The front wall of a drone's engine nacelle holds a clamp for the rotor's carry tube. Two of these pieces lie face to face in each of two nacelles: 1,200 pieces a year.

In mm, x from the nacelle's middle, z up:
- The nacelle's front end is 44 wide, from z 74 to 131, with a domed top: it is 42 wide at z 116 and 36 at z 126.
- The tube, 16 in diameter, passes at z 110.
- The clamp's M3 bolts are at (−9, 120.5), (9, 120.5) and (9, 99.5).
- Two ribs behind have tabs 3 thick, 10 high and 6 long, at x ±15, z 88 and z 110, which reach through both pieces.
- Cooling air enters low down. A speed controller behind the wall must drop out downward with its three motor leads attached; their plug is 13.4 wide.
- The clamp pushes up with 53 N, pulls forward with 25 N and twists with 0.8 N m.

Bolts in wood need thickness more than strength. The twist, with the lift acting 3 mm beside the bolts' middle, puts up to 29 N on one bolt, and the lift itself another 18 N; 47 N on 3 x 6 mm of wood is under 3 MPa. Two layers of 3 mm birch plywood bear that, and a laser cuts them without tooling.

The outline is 42 x 54 mm, with lower corners of 12 mm. The same corners under the domed top would stand 0.8 mm out of the nacelle on each side near z 121, so the upper two are 16 mm. At their closest, near z 117, they lie 0.15 mm inside. The tube's hole is 16.3 mm, so the clamp and not the wood holds it. Four slots of 3.2 x 10.2 mm take the rib tabs, which lock both layers in line while they are glued.

At the bottom a notch 19 mm wide runs up to z 87. Because it is open below, air gets in and the controller drops out with its leads still on. Nearly 4 mm of wood remains between the notch and the lower slots.

The part in build123d (millimetres):

```python
"""Firewall, laid flat and seen from behind: x is from the nacelle's middle, y is the height z of the brief."""

from build123d import *

SIDES = (1, -1)  # right, left
M3_CLEAR = 3.4
NACELLE = [(-90, 102, 83, 5, 101, 6, 99.5, 9, 97), (-75, 108, 82, 6.5, 107, 7.5, 105.5, 11, 102), (-45, 117.5, 80, 10.5, 115.5, 12, 112.5, 17, 107.5), (-15, 125, 78, 14.5, 121.5, 16.5, 115, 21.5, 109.5),
           (15, 129, 76, 17, 124.5, 19.5, 116, 23, 110), (50, 131, 74, 18, 126, 21, 116, 22, 108), (85, 131, 74, 18, 126, 21, 116, 22, 108)]
PLY = 3
TAB_PLAY = 0.2
NACELLE_HALF = 13.5
NACELLE_FLOOR = 79
FIREWALL = (42, 54, 12, 16)  # width, height, radius of the lower and of the upper corners
FIREWALL_TABS = ((88, 10), (110, 10))
GRILLE_Z = (74.5, NACELLE_FLOOR)
TUBE = (16, 12)
TILT_Z = 110
CLAMP_BOLTS = [(9, 10.5), (-9, 10.5), (-9, -10.5)]  # one jaw has no bolt and stays free to close
AIR_INLET = (19, 87)


def about(middle, size):
    return middle - size / 2, middle + size / 2


def both(places):
    return [(side * x, *rest) for x, *rest in places for side in SIDES]


def window(xs, ys, radius):
    """Cuts a window into the open sketch."""
    with Locations((sum(xs) / 2, sum(ys) / 2)):
        RectangleRounded(abs(xs[1] - xs[0]), abs(ys[1] - ys[0]), radius, mode=Mode.SUBTRACT)


def slots(places, width, height):
    """Cuts slots for tabs of that size into the open sketch."""
    with Locations(*places):
        Rectangle(width + TAB_PLAY, height + TAB_PLAY, mode=Mode.SUBTRACT)


def holes(places, d):
    with Locations(*places):
        Circle(d / 2, mode=Mode.SUBTRACT)


width, height, lower, upper = FIREWALL
with BuildPart() as firewall:  # two are glued together for each nacelle
    with BuildSketch() as outline:
        with Locations((0, (NACELLE[-1][1] + NACELLE[-1][2]) / 2)):
            Rectangle(width, height)
        fillet(outline.vertices().group_by(Axis.Y)[-1], upper)  # these stay under the nacelle's domed top
        fillet(outline.vertices().group_by(Axis.Y)[0], lower)
        holes([(0, TILT_Z)], TUBE[0] + 0.3)
        holes([(-x, TILT_Z + z) for x, z in CLAMP_BOLTS], M3_CLEAR)
        for z, tab in FIREWALL_TABS:
            slots(both([(NACELLE_HALF + PLY / 2, z)]), PLY, tab)
        window(about(0, AIR_INLET[0]), (GRILLE_Z[0] - 5, AIR_INLET[1]), 2)  # open below: the controller drops out with its leads and their socket
    extrude(amount=PLY)

result = firewall.part
```
